- Seals a robot's deck and front hatch to the hull against rain and hose water.
- Datum: the hull's middle, x rearward, y sideways.
- The hull's frame is 1,260 × 450 mm. Its openings are 384 mm wide and run from x = -600 to -72, -28 to 168 and 212 to 600.
- A bar 50 mm wide at x = -257 carries the joint between hatch and deck.
- Steel rings, 12 mm across and 2 mm thick, set the gap at the M6 screws. These stand at y = ±204 with x = -575, -450, -325, -235, -160, -140, 50, 230, 315, 412, 513, 590; at x = ±616 with y = 0, ±155; and at x = -270 and -244 with y = 0, ±110.
- Eight 20 mm washers lie at x = -50 and 190, y = ±65 and ±100.
- One per robot, 100 a year. The hatch is opened for service.

A deck and a frame of this length are never quite flat, so the seal has to be soft. I use closed-cell EPDM foam, which takes up no water. It is 3 mm thick and is squeezed to the 2 mm that the rings leave. A third of its thickness is then available to follow unevenness, and the screws cannot crush it further.

The gasket is cut flat from sheet as one piece, including the two crossbars and the 50 mm band under the hatch joint. Separate strips would leave butt joints in the corners, where water gets through.

It covers the frame's full width, 33 mm along the sides. Holes of 12.2 mm take the 36 rings and holes of 20.2 mm the eight washers, so the gasket also holds them in place while the deck goes on.

The part in build123d (millimetres):

```python
"""Deck gasket. Closed-cell EPDM foam. Each screw clamps through a steel ring that lies in it."""

from build123d import *

LEFT, RIGHT = SIDES = (-1, 1)


def both(half):
    return -half, half


def grid(xs, ys):
    return [(x, y) for x in xs for y in ys]


HULL_Y = 225
GASKET_T = 2
NOSE_X = -630
OPENING_L, OPENING_W, CROSS_X, CROSS_W = 1200, 384, (-50, 190), 44
SCREW_Y = 204
DECK_SCREWS = grid((-575, -450, -325, 412, 513, 590), (-SCREW_Y, SCREW_Y)) + grid((-616, 616), (-155, 0, 155))
COVER_SCREW_X, COVER_SCREW_Y, COVER_FRONT_SCREW = (-235, -160, -140, 50, 230, 315), (-110, 0, 110), -270
COVER_SCREWS, FLANGE_SCREWS = grid(COVER_SCREW_X, (-SCREW_Y, SCREW_Y)), grid((COVER_FRONT_SCREW,), COVER_SCREW_Y)
SEAM_X = -257
BAR_W = 50
BAR_SCREWS = grid((2 * SEAM_X - COVER_FRONT_SCREW,), COVER_SCREW_Y)
GASKET_SCREWS, FOAM = DECK_SCREWS + COVER_SCREWS + FLANGE_SCREWS + BAR_SCREWS, 1.5  # foam is half as thick again as its gap
PEDESTAL_SCREWS = grid(CROSS_X, (-100, -65, 65, 100))
DOWN = (Align.CENTER, Align.CENTER, Align.MAX)
CUT = Mode.SUBTRACT


def outline(corners, plane=Plane.XY, ease=fillet):
    """Sketch through corners (x, y) or (x, y, radius)."""
    if sum(a[0] * b[1] - a[1] * b[0] for a, b in zip(corners, corners[1:] + corners[:1])) < 0:
        corners = corners[::-1]
    with BuildSketch(plane) as sketch:
        Polygon(*[c[:2] for c in corners], align=None)
        for corner in corners:
            if corner[2:]:
                ease(sketch.vertices().sort_by_distance((*corner[:2], 0))[0], corner[2])
    return sketch.sketch


def block(xs, ys, zs, mode=Mode.ADD):
    with Locations((sum(xs) / 2, sum(ys) / 2, sum(zs) / 2)):
        Box(abs(xs[1] - xs[0]), abs(ys[1] - ys[0]), abs(zs[1] - zs[0]), mode=mode)


def on(z, points):
    return [(x, y, z) for x, y in points]


def holes(places, d, depth):
    with Locations(*places):
        Cylinder(d / 2, depth, align=DOWN, mode=CUT)


def rectangle(xs, ys, r, plane=Plane.XY):
    return outline([(xs[0], ys[0], r), (xs[1], ys[0], r), (xs[1], ys[1], r), (xs[0], ys[1], r)], plane)


def rim_sketch():
    """The hull's rim with its two crossbars."""
    edges = [-OPENING_L / 2, *[x + s * CROSS_W / 2 for x in CROSS_X for s in SIDES], OPENING_L / 2]
    with BuildSketch() as sketch:
        RectangleRounded(-2 * NOSE_X, 2 * HULL_Y, 2)
        for bay in zip(edges[::2], edges[1::2]):
            add(rectangle(bay, both(OPENING_W / 2), 10), mode=CUT)
    return sketch.sketch


t = FOAM * GASKET_T
with BuildPart() as gasket:
    extrude(rim_sketch(), t)
    block((SEAM_X - BAR_W / 2, SEAM_X + BAR_W / 2), both(SCREW_Y), (0, t))
    holes(on(t, GASKET_SCREWS), 12.2, t)
    holes(on(t, PEDESTAL_SCREWS), 20.2, t)

result = gasket.part
```
